Two catches on a bait boat are turned from inside by small servos. This part holds a servo behind the wall and guides the spindle that passes through it.

Datum: the wall's inner face, z outward, on the spindle's axis.
- ABS wall, 2.4 to 2.9 mm thick, with a hole just over 9 mm. The flat land inside is 36 x 15 mm, its middle at x = -5.3. No screws may pierce the wall.
- Spindle: 4.94 mm, with an O-ring between z = -2 and -0.6, and a 7.4 mm hub from z = -9 to -3.5. The catch's underside is at z = 7.47.
- Servo: 12.2 mm wide; its ears bear at z = -17.7, with 2 mm screws at x = -19.2 and 8.6. Between them its case runs from x = -16.7 to 6.1 and reaches z = -13.4, and the gear housing on it z = -9.4.
- Stall torque 0.18 N m. The catch is loaded with 7.6 N along the spindle, 19 mm off its axis.
- Under water at one of its two places.
- 40,000 a year.

With no screws allowed through the wall, the bracket is glued, and ABS bonds well to an ABS wall. A flange 33 x 12.2 mm and 2 mm thick gives the glue its area.

A 9 mm nose fills the wall's hole and runs on to 0.5 mm below the catch. The bore guides the spindle over nearly 10 mm, O-ring included, which takes the tilt from the catch's offset load. The bore is reamed to 5 mm after moulding, as the O-ring runs in it, and it has a lead-in on the inside for the ring.

Two posts reach down to the servo's ears. At stall they share 0.18 N m over 27.8 mm, or 6.5 N each. On 15.7 mm of length and a hollow root of 4.6 mm that is about 11 MPa, well within ABS. A rib stiffens the far post along the flange; the stall force acts across the rib, so the sum leaves it out. The posts are cored from the glued side as well as for their screws, so they do not sink, and the glue face covers the holes.

The model, in FreeCAD:

```python
"""Servo bracket."""

import math

import FreeCAD as App
import Part
from FreeCAD import Vector

CATCH_UP = 7.47  # the catch's underside beyond the bracket's seat
SPINDLE_D = 5
SPINDLE_NECK = -3.5
NOSE_D, SERVO_SEAT = 9, -17.7
SERVO_W = 12.2
SERVO_EARS = (-19.2, 8.6)


def tan(degrees):
    return math.tan(math.radians(degrees))


def rounded(length, width, r, z, at=(0, 0)):
    """A rectangular wire with round corners, level at z."""
    x0, x1 = at[0] - length / 2, at[0] + length / 2
    y0, y1 = at[1] - width / 2, at[1] + width / 2
    up = Vector(0, 0, 1)
    return Part.Wire([
        Part.makeLine(Vector(x1, y0 + r, z), Vector(x1, y1 - r, z)),
        Part.makeCircle(r, Vector(x1 - r, y1 - r, z), up, 0, 90),
        Part.makeLine(Vector(x1 - r, y1, z), Vector(x0 + r, y1, z)),
        Part.makeCircle(r, Vector(x0 + r, y1 - r, z), up, 90, 180),
        Part.makeLine(Vector(x0, y1 - r, z), Vector(x0, y0 + r, z)),
        Part.makeCircle(r, Vector(x0 + r, y0 + r, z), up, 180, 270),
        Part.makeLine(Vector(x0 + r, y0, z), Vector(x1 - r, y0, z)),
        Part.makeCircle(r, Vector(x1 - r, y0 + r, z), up, 270, 360),
    ])


def taper(d, z0, z1, draft=1.0, at=(0, 0)):
    """A round boss or core pin, d across at z0, that narrows by its draft toward z1."""
    high = abs(z1 - z0)
    return Part.makeCone(d / 2, d / 2 - high * tan(draft), high, Vector(*at, z0), Vector(0, 0, z1 - z0))


def block(length, width, r, z0, z1, draft=1.0, at=(0, 0)):
    """A block with round corners, of that size at z0, that narrows by its draft toward z1."""
    less = abs(z1 - z0) * tan(draft)
    return Part.makeLoft([
        rounded(length, width, r, z0, at),
        rounded(length - 2 * less, width - 2 * less, max(r - less, r / 3), z1, at),
    ], True, True)


middle, length = sum(SERVO_EARS) / 2, SERVO_EARS[1] - SERVO_EARS[0]
plate = Part.Face(rounded(length + 5.2, SERVO_W, 3, 0, (middle, 0))).extrude(Vector(0, 0, -2))

bosses = [taper(NOSE_D - 0.06, 0, CATCH_UP - 0.5, 0.6), taper(NOSE_D, -2, SPINDLE_NECK + 0.1, 1)]
bosses += [taper(4.6, -2, SERVO_SEAT, 0.55, (x, 0)) for x in SERVO_EARS]
bosses.append(block(13, 1.6, 0.3, -2, -8.6, 1, (SERVO_EARS[0] + 7, 0)))
bracket = plate.multiFuse(bosses).removeSplitter()

holes = [taper(1.65, SERVO_SEAT, SERVO_SEAT + 7, 0.5, (x, 0)) for x in SERVO_EARS]
holes += [taper(2.1, 0, SERVO_SEAT + 9, 1, (x, 0)) for x in SERVO_EARS]  # cored from the glued side
spindle = Part.makePolygon([
    Vector(0, 0, SPINDLE_NECK),
    Vector(SPINDLE_D / 2 + 0.4, 0, SPINDLE_NECK),
    Vector(SPINDLE_D / 2, 0, SPINDLE_NECK + 0.8),
    Vector(SPINDLE_D / 2, 0, CATCH_UP),
    Vector(0, 0, CATCH_UP),
    Vector(0, 0, SPINDLE_NECK),
])
holes.append(Part.Face(spindle).revolve(Vector(0, 0, 0), Vector(0, 0, 1), 360))
for hole in holes:
    bracket = bracket.cut(hole)

result = bracket
Part.show(result)
```
